- Holds one small gearmotor against the underside of a robot's steel base plate, with either flat of the motor up.
- Datum: plate underside, midway between two 2.4 mm plate holes at x = ±9.25. y points outward to the wheel, z down.
- Motor can: 12 mm round with flats 10 mm apart, from y = -8.5 to 6.5, shaft along y.
- Gearbox: 12 x 10 mm, from y = 6.5 outward. Its rear plate is 0.8 mm thick with R0.8 corners. Beyond that plate, gears turn at least 1 mm inside the outline near the motor's centre line.
- Hardware: M2 x 8 screws from above, and M2 lock nuts with a hexagon 4 mm across flats and 1.6 mm high. Driving the screws must not need a spanner on the nuts.
- Loads: 18.8 N up at the wheel, 20 mm outboard; 60 N mm about the shaft; 35 N push and 20 N pull along it.
- Room: 14 mm below the plate, and out to y = 11.
- Indoors. 12,000 a year.

A saddle with two ears does the job in one ABS moulding. At 12,000 a year the mould pays, and everything opens towards the plate or away from it.

Motor size varies, so the screws must not set the grip. The 4.2 mm ears seat on the plate, and a pad under the 1 mm roof stands 0.15 mm into the can's way. The roof springs, with an estimated 35 N still to be tested. Against rolling, the can's 6.6 mm flat gives 35 x 3.3 = 116 N mm when new, above the 60 N mm needed. ABS held bent relaxes, and at half the force only 58 N mm is left. The two ribs, 10 mm from the plate, then stop the can: 60 / 6.6 = 9 N at an edge of its flat is enough, though the motor may rock slightly first. The test of the grip must include clamps that have stood loaded.

Along the shaft, the gearbox's rear plate sits between a 1.6 mm rib, which takes the push, and a key 2.4 mm wide and 0.6 mm high, which takes the pull. At 20 N the key bears 20 / 1.44 = 14 MPa.

Each nut is pressed between three small ribs in a hexagon pocket, so it neither turns nor drops out. Under it 2.4 mm of plastic remains, loaded to about 15 MPa at 150 N of screw force. The saddle is 11.5 mm high.

The model, in build123d:

```python
"""Motor clamp. A strap clamp for an N20 gearmotor (12 x 10). Its ears seat flat on the deck, and its roof then presses the can against it."""

import math
from build123d import *

MOTOR_FACE_Y = 31.5  # the robot's centre line to the front of the gearbox
INNER_ROW_Y = 16  # the robot's centre line to the clamp screws
NUT_AF = 4
DRAFT = 1  # degrees
LEAD_IN = 0.3
CLAMP_PITCH = 18.5
SADDLE_W, SADDLE_H = 14.4, 11.5
SADDLE_FROM, SADDLE_TO = -4.5, 7.3
SADDLE_EDGE = 0.6
SADDLE_DRAFT = 0.5
SADDLE_PLAY = 0.02  # a side
CRADLE_T, CRADLE_H = 1.6, 3
EAR_D, EAR_H, EAR_BLEND = 7, 4.2, 0.5
EAR_HOLE = 2.2
NUT_POCKET, NUT_PLAY = 1.8, 0.1
NUT_RIB_D, NUT_GRIP = 0.8, 0.15  # three round ribs in each pocket stand this far into the nut's way
ROOF_T, PAD_D, NIP = 1, 2, 0.15  # a pad in the middle of the roof stands NIP into the can's way, and the roof springs
TONGUE_W, KEY_W, KEY_T, KEY_H, KEY_PLAY = 6, 2.4, 1.2, 0.6, 0.2
MOTOR_W, MOTOR_H = 12, 10
GEARBOX_L = 9
PLATE = 0.8
PLATE_CORNER = 0.8
SHOULDER_Y = MOTOR_FACE_Y - GEARBOX_L - INNER_ROW_Y  # in the clamp: the back of the gearbox
KEY_Y = SHOULDER_Y + PLATE + KEY_PLAY
PAD_Y = (SADDLE_FROM + SHOULDER_Y) / 2
UP = (Align.CENTER, Align.CENTER, Align.MIN)
DOWN = (Align.CENTER, Align.CENTER, Align.MAX)


def lean(height, angle=DRAFT):
    """How far a drafted wall moves in over that height."""
    return abs(height) * math.tan(math.radians(angle))


half = MOTOR_W / 2 + SADDLE_PLAY
mouth = half + lean(MOTOR_H, SADDLE_DRAFT)
roof = SADDLE_H - ROOF_T
with BuildSketch() as channel:
    Polygon((-mouth, 0), (mouth, 0), (half, MOTOR_H), (-half, MOTOR_H), align=None)
    fillet(channel.vertices().group_by(Axis.Y)[-1], PLATE_CORNER)
with BuildSketch() as room:
    Polygon((-mouth, 0), (mouth, 0), (mouth - lean(roof, SADDLE_DRAFT), roof), (lean(roof, SADDLE_DRAFT) - mouth, roof), align=None)
    fillet(room.vertices().group_by(Axis.Y)[-1], SADDLE_EDGE)
with BuildPart() as clamp:
    with BuildSketch():
        with Locations((0, (SADDLE_FROM + SADDLE_TO) / 2)):
            Rectangle(SADDLE_W, SADDLE_TO - SADDLE_FROM)
    extrude(amount=SADDLE_H, taper=SADDLE_DRAFT)
    fillet(clamp.edges().group_by(Axis.Z)[-1].filter_by(Axis.Y), SADDLE_EDGE)
    with BuildSketch():  # ears
        SlotCenterToCenter(CLAMP_PITCH, EAR_D)
    extrude(amount=EAR_H, taper=DRAFT)
    fillet([e for e in clamp.edges().filter_by(Axis.Z, tolerance=2 * DRAFT) if abs(e.center().X) < SADDLE_W / 2 and e.length < EAR_H + EAR_BLEND], EAR_BLEND)
    with BuildSketch(Plane.XZ.offset(-SADDLE_TO)):  # bed of the can
        add(channel.sketch)
        with Locations((0, MOTOR_H)):
            Rectangle(SADDLE_W, CRADLE_H, align=(Align.CENTER, Align.MAX), mode=Mode.SUBTRACT)
        with Locations((0, MOTOR_H / 2)):
            Circle(half)
        add(channel.sketch, mode=Mode.INTERSECT)
    extrude(amount=SADDLE_TO - SADDLE_FROM, mode=Mode.SUBTRACT)
    extrude(Plane.XZ.offset(CRADLE_T - SHOULDER_Y) * room.sketch, SHOULDER_Y - SADDLE_FROM - 2 * CRADLE_T, mode=Mode.SUBTRACT)  # cored out but for two ribs
    extrude(Plane.XZ.offset(-SADDLE_TO) * channel.sketch, SADDLE_TO - SHOULDER_Y, mode=Mode.SUBTRACT)  # the gearbox butts on the outer rib
    with Locations((0, PAD_Y, roof)):  # pad
        Cone(PAD_D / 2, PAD_D / 2 + roof - MOTOR_H + NIP, roof - MOTOR_H + NIP, align=DOWN)
    with Locations((0, KEY_Y + KEY_T, SADDLE_H)):  # a key hooks the gearbox's rear plate against the pull on a wheel; it clears the gears by 0.4 with either flat of the motor on the deck
        Box(TONGUE_W, KEY_Y + KEY_T - SHOULDER_Y, SADDLE_H - MOTOR_H, align=(Align.CENTER, Align.MAX, Align.MAX))
        Box(KEY_W, KEY_T, SADDLE_H - MOTOR_H + KEY_H, align=(Align.CENTER, Align.MAX, Align.MAX))
    with BuildSketch(Plane.XY.offset(EAR_H - NUT_POCKET)):  # nut pockets
        with GridLocations(CLAMP_PITCH, 0, 2, 1):
            RegularPolygon((NUT_AF + NUT_PLAY) / 2, 6, major_radius=False, rotation=30)
    extrude(amount=NUT_POCKET, mode=Mode.SUBTRACT)
    chamfer([e for e in clamp.edges(Select.LAST).group_by(Axis.Z)[-1] if abs(e.center().X) > CLAMP_PITCH / 2], LEAD_IN)
    for s in (1, -1):  # their ribs, each with a pointed lead-in
        with Locations(Location((s * CLAMP_PITCH / 2, 0, EAR_H - NUT_POCKET), (0, 0, 90 - 90 * s))):
            with PolarLocations(NUT_AF / 2 - NUT_GRIP + NUT_RIB_D / 2, 3):
                Cylinder(NUT_RIB_D / 2, NUT_POCKET - 2 * LEAD_IN, align=UP)
                with Locations((0, 0, NUT_POCKET - 2 * LEAD_IN)):
                    Cone(NUT_RIB_D / 2, NUT_RIB_D / 8, LEAD_IN, align=UP)
    with GridLocations(CLAMP_PITCH, 0, 2, 1):
        Hole(EAR_HOLE / 2)

result = clamp.part
```
